- Output gear in each joint of a small robot arm; four per arm, 600 a year, one version for all joints.
- Driven by a steel pinion of 16 teeth, module 1, 20 degrees, profile shift +0.3, 10 mm wide. Centre distance 32 mm, ratio 3:1.
- Sits on a 17 mm shaft with a 5 mm key, 12 mm long, standing 2 mm proud. Axial room between a circlip and the front bearing: 17 mm.
- That bearing's inner ring is 21.2 mm outside; its shield must not be touched.
- Carries a 4 mm stop pin at radius 16.5 mm. Seen from the key, the four joints need it at 90, -30, -70 and -160 degrees. The pin must reach a fixed tooth that lies within 3 mm of the circlip end and comes in to radius 13.5 mm.
- Torque 8.5 N m rated, 13.7 N m peak, at up to 60 degrees a second. Greased, indoors.

A 3:1 ratio on a 16-tooth pinion gives 48 teeth, and a shift of -0.3 keeps the 32 mm centres. The peak tooth force is 13.7 / 0.024 = 571 N. On a face of 8 mm, with a form factor of 0.35, that is about 200 MPa at the root, so I use heat-treated 42CrMo4, turned, broached and hobbed.

The pinion's 10 mm covers the 8 mm face with room to spare. The hub beside it is 25 mm across: it passes the fixed tooth with 1 mm of clearance and brings the length under the key. A 21 mm collar on the other side touches only the bearing's inner ring. Together they fill the 17 mm.

The key's straight 7 mm carries 13.7 / 0.0085 = 1,610 N, or 115 MPa on its 2 mm of height.

All four pin holes are drilled in every wheel, so one part serves every joint and the pin goes in the hole for its axis. The teeth are thinned by 0.03 mm for running play.

CAD program (CadQuery, mm):

```python
"""Wheel."""

from math import acos, asin, cos, degrees, pi, radians, sin, tan
import cadquery as cq

HOME_ANGLES = (-155, -35, -45, -135)  # where each axis meets its home stop, 5 degrees outside its range
FRONT_BEARING = (17, 30, 7)
MODULE = 1
WHEEL_TEETH = 48
SHIFT = 0.3
BACKLASH = 0.03
HOME_PIN_D = 4
HOME_R = 16.5
TOOTH_HALF_ANGLE = 18
WHEEL_HUB_D, WHEEL_HUB_L, WHEEL_FACE, WHEEL_COLLAR_D, WHEEL_COLLAR_L = 25, 6.5, 8, 21, 2.5
KEY_HUB_DEPTH = 2.3
KEYWAY_W = 4.98
BREAK = 0.4
WHEEL_L = WHEEL_HUB_L + WHEEL_FACE + WHEEL_COLLAR_L


def polar(r, angle):
    return (r * cos(radians(angle)), r * sin(radians(angle)))


HOME_KEYWAYS = [(90 + HOME_ANGLES[0], 1), (90 + HOME_ANGLES[1], 1), (-HOME_ANGLES[2], -1), (HOME_ANGLES[3] - 90, 1)]
HOME_HOLES = [polar(HOME_R, side * (TOOTH_HALF_ANGLE + degrees(asin(HOME_PIN_D / 2 / HOME_R))) - keyway) for keyway, side in HOME_KEYWAYS]


def turned(outline):
    """The solid of revolution about Z of an outline of (radius, z)."""
    return cq.Workplane("XZ").polyline(outline).close().revolve(360, (0, 0, 0), (0, 1, 0))


def tooth_flank(module, teeth, shift, backlash, addendum=1):
    """(radius, half angle) at the root, and at the foot, middle and tip of the involute."""
    pitch = module * teeth / 2
    base, root, tip = pitch * cos(radians(20)), pitch + module * (shift - 1.25), pitch + module * (shift + addendum)
    involute = lambda r: tan(acos(base / r)) - acos(base / r)
    half = lambda r: degrees((module * (pi / 2 + 2 * shift * tan(radians(20))) - backlash) / (2 * pitch) + involute(pitch) - involute(r))
    foot = max(base, root + 0.3 * module)
    return [(root, half(foot) + degrees(0.12 * module / root) * (foot > base)), *((r, half(r)) for r in (foot, (foot + tip) / 2, tip))]


def gear_outline(module, teeth, shift, backlash, addendum=1):
    """An involute spur gear of 20 degrees, with a tooth on +X."""
    flank = tooth_flank(module, teeth, shift, backlash, addendum)
    step = 360 / teeth
    gear = cq.Workplane("XY")
    for k in range(teeth):
        up, down = [polar(r, k * step - a) for r, a in flank], [polar(r, k * step + a) for r, a in flank]
        gear = gear.lineTo(*up[0]) if k else gear.moveTo(*up[0])
        gear = (
            gear.lineTo(*up[1])
            .threePointArc(up[2], up[3])
            .threePointArc(polar(flank[-1][0], k * step), down[3])
            .threePointArc(down[2], down[1])
            .lineTo(*down[0])
        )
    return gear.close()


bore = FRONT_BEARING[0] / 2
hub = cq.Workplane("XY").circle(WHEEL_HUB_D / 2).extrude(WHEEL_HUB_L)
gear = gear_outline(MODULE, WHEEL_TEETH, -SHIFT, BACKLASH).extrude(WHEEL_FACE).translate((0, 0, WHEEL_HUB_L))
collar = cq.Workplane("XY").workplane(offset=WHEEL_HUB_L + WHEEL_FACE).circle(WHEEL_COLLAR_D / 2).extrude(WHEEL_COLLAR_L)
keyway = cq.Workplane("XY").box(bore + KEY_HUB_DEPTH, KEYWAY_W, WHEEL_L, centered=(False, True, False))
# one for each axis; the home pin goes in its own
home_holes = cq.Workplane("XY").pushPoints(HOME_HOLES).circle(HOME_PIN_D / 2).extrude(WHEEL_L)

wheel = (
    hub.union(gear)
    .union(collar)
    .cut(turned([(0, 0), (bore + BREAK, 0), (bore, BREAK), (bore, WHEEL_L - BREAK), (bore + BREAK, WHEEL_L), (0, WHEEL_L)]))
    .cut(keyway)
    .cut(home_holes)
)

result = wheel
```
